- Datum: middle of the ankle's pitch axis, foot level; x forward, z up.
- Sole plate below: top face z = -38, M5 threads at x = -20 and 19, y = ±20.5; 4 mm dowels at x = 0 and -40.
- Ankle cross: hangs the foot on a fore-and-aft journal, 10 across and 45 long, at z = -12, in two closed needle cups 14 x 10. The cups' inner faces stand 14.1 either side of the middle.
- The cross rolls by 20 degrees each way and must be stopped softly at 23, where its wings come down at y = ±23 onto a flat at z = -30. Buffer discs of 10 x 4 are available.
- Two push rods at x = -44, z = 0: ball centres at y = ±42, each ball 20 wide on a 1.6 washer, M8 x 35 screw from outside. Up to 2.6 kN each, push or pull. As the foot rolls, the rods lean across it by up to 15 degrees inward and 30 outward, and as it pitches, along it by about 40 each way.
- The part joins a running robot's foot to its leg, among dust and grass. 16 a year.

Everything here stands on one flat base of 80 x 64 x 8 mm, whose top is the landing face at z = -30. I mill base and four lugs from one block of 7075-T6, because the cup bores and the rod threads must keep their places to each other under reversing loads.

The two lugs for the cross are 10 mm thick, like the cups, and leave 4 mm of metal round them. They are bored in line.

The heel lugs are 12 mm thick for the M8 thread. Each rod pulls 17.6 mm outside its lug's middle. At worst the toes are up and the foot is rolled down on the rod's side, and the 2.6 kN act as 1.9 kN upward, 0.45 kN inward and 1.7 kN forward. On a root of 16 x 12 mm that is 1.9 kN x 17.6 mm + 0.45 kN x 30 mm = 47 N m sideways and 1.7 kN x 30 mm = 51 N m lengthwise, which with the direct pull makes about 230 MPa. That is under half of 7075's yield. But the load reverses, and 7075-T6 endures only about 160 MPa of that in the long run. As drawn, the heel lugs are over this by more than 40%, and the sharp corners at their feet make it worse: they can crack in running.

Before the part is made, the heel lugs must grow inward to 18 mm thick, and their feet forward to 22 mm long. The moments are then 53 and 57 N m, and the stress is about 90 MPa. All four lugs also need 3 mm fillets at the foot, but 1.5 mm on the heel lugs' outer faces, where the base has only a 1.6 mm ledge. With the fillets' own rise of about two thirds, the peak is some 150 MPa.

The base must grow too. In front of the heel lugs it is only 64 x 8 mm, and with the toes up two rods that pull 2.6 kN each bend it there by 2 x (1.7 kN x 34 mm + 1.9 kN x 17 mm) = 180 N m. That makes about 260 MPa, again too much for a load that comes back at every step. So between the heel lugs, and on to the rear lug of the cross, the base must rise by 8 mm to z = -22. This brings the stress to about 130 MPa, and leaves 3 mm under the cup's bore.

The buffers lie in pockets 3.2 mm deep and stand 0.8 mm proud. The pockets are 11 mm wide, so the rubber can spread before metal meets metal.

The model, in build123d, which still has the heel lugs on their 16 x 12 mm roots, no fillets and the flat 8 mm base:

```python
"""Ankle bracket."""

import math
from build123d import *

ANKLE_HEIGHT = 50
CLEAR = {2.5: 2.9, 3: 3.4, 4: 4.5, 5: 5.5, 6: 6.6, 8: 9}
COUNTERBORE = {3: 6.2, 4: 7.7, 5: 9.2, 6: 11, 8: 14}
PIN_PLAY = 0.03
DOWEL, DOWEL_LENGTH, DOWEL_SUNK = 4, 10, 6
DOWEL_SLIP = DOWEL + PIN_PLAY
NEEDLE_D = 14
NEEDLE_SEAT = NEEDLE_D - 0.03
HEEL_X, HEEL_Y = -44, 42
BALL_W = 20
BALL_WASHER_T = 1.6
BALL_STANDOFF = BALL_WASHER_T + BALL_W / 2
CROSS = 13
ROLL_DROP = 12
LUG_T = 10
THRUST_T = 1
THRUST_PLAY = 0.1
LUG_IN = CROSS + THRUST_T + THRUST_PLAY
ROLL_LUG_R = 11
HEEL_LUG_R = 8
HEEL_LUG_T = 12
MOUTH = 0.3
ANKLE_BUFFER = (10, 4)
ROLL_BUFFER_Y = 23
ANKLE_BUFFER_PROUD = 0.8
PAD_T = 4
SOLE_T = 8
ANKLE_BASE_T = 8
SOLE_TOP = PAD_T + SOLE_T - ANKLE_HEIGHT
SOLE_SCREWS = [(x, y) for x in (-20, 19) for y in (-20.5, 20.5)]
SOLE_DOWELS = [(0, 0), (-40, 0)]


def side(y):
    """The plane at y, with x and z as its axes; its normal points to -y."""
    return Plane.XZ.offset(-y)


def front(x):
    """The plane at x, with y and z as its axes."""
    return Plane.YZ.offset(x)


def level(z):
    return Plane.XY.offset(z)


def outline(*circles):
    """A face wrapped anticlockwise round circles (x, y, radius): 0 is a corner, and a negative radius a hollow."""
    runs = []
    for (x0, y0, r0), (x1, y1, r1) in zip(circles, circles[1:] + circles[:1]):
        way = math.atan2(y1 - y0, x1 - x0) - math.asin((r1 - r0) / math.hypot(x1 - x0, y1 - y0))
        out = Vector(math.sin(way), -math.cos(way))
        runs.append((Vector(x0, y0) + out * r0, Vector(x1, y1) + out * r1, Vector(math.cos(way), math.sin(way))))
    edges = []
    for (start, end, way), (after, _, _) in zip(runs, runs[1:] + runs[:1]):
        edges.append(Edge.make_line(start, end))
        if (after - end).length > 1e-6:
            edges.append(Edge.make_tangent_arc(end, way, after))
    return Face(Wire(edges))


def both_sides(*half):
    """The circles of an outline's right half, from the bottom up, and their mirror images."""
    return (*half, *[(-x, y, r) for x, y, r in reversed(half) if x])


def sink(plane, spots, diameter, depth):
    """Flat-bottomed holes from the plane, against its normal."""
    with Locations(plane), Locations(*spots):
        Cylinder(diameter / 2, depth, align=(Align.CENTER, Align.CENTER, Align.MAX), mode=Mode.SUBTRACT)


def counterbored(plane, spots, size, thickness, grip):
    sink(plane, spots, CLEAR[size], thickness)
    if thickness > grip:
        sink(plane, spots, COUNTERBORE[size], thickness - grip)


def ease(part, diameter, out):
    """A lead-in on those mouths of the bores of this diameter that lie so far out from z."""
    chamfer([edge for edge in part.edges().filter_by(GeomType.CIRCLE)
             if abs(2 * edge.radius - diameter) < 1e-3 and math.hypot(edge.arc_center.X, edge.arc_center.Y) > out - 0.1], MOUTH)


base, half, lug = SOLE_TOP + ANKLE_BASE_T, HEEL_Y - BALL_W / 2, HEEL_Y - BALL_STANDOFF
with BuildPart() as part:
    with BuildSketch(level(SOLE_TOP)):
        add(outline((HEEL_X - HEEL_LUG_R, -half, 0), (22, 6 - half, 6), (22, half - 6, 6), (HEEL_X - HEEL_LUG_R, half, 0)))
    extrude(amount=ANKLE_BASE_T)
    for x in (LUG_IN, -LUG_IN - LUG_T):
        with BuildSketch(front(x)):
            add(outline(*both_sides((ROLL_LUG_R, base, 0), (0, -ROLL_DROP, ROLL_LUG_R))))
        extrude(amount=LUG_T)
    for y in (lug, HEEL_LUG_T - lug):
        with BuildSketch(side(y)):
            add(outline((HEEL_X + HEEL_LUG_R, base, 0), (HEEL_X, 0, HEEL_LUG_R), (HEEL_X - HEEL_LUG_R, base, 0)))
        extrude(amount=HEEL_LUG_T)
    sink(front(LUG_IN + LUG_T), [(0, -ROLL_DROP)], NEEDLE_SEAT, 2 * (LUG_IN + LUG_T))
    ease(part, NEEDLE_SEAT, LUG_IN + LUG_T)
    sink(side(-half), [(HEEL_X, 0)], 8, 2 * half)
    counterbored(level(base), SOLE_SCREWS, 5, ANKLE_BASE_T, 5)
    sink(level(base), [(0, way * ROLL_BUFFER_Y) for way in (-1, 1)], ANKLE_BUFFER[0] + 1, ANKLE_BUFFER[1] - ANKLE_BUFFER_PROUD)
    sink(level(SOLE_TOP).reverse(), SOLE_DOWELS, DOWEL_SLIP, DOWEL_LENGTH - DOWEL_SUNK + 0.7)

result = part.part
```
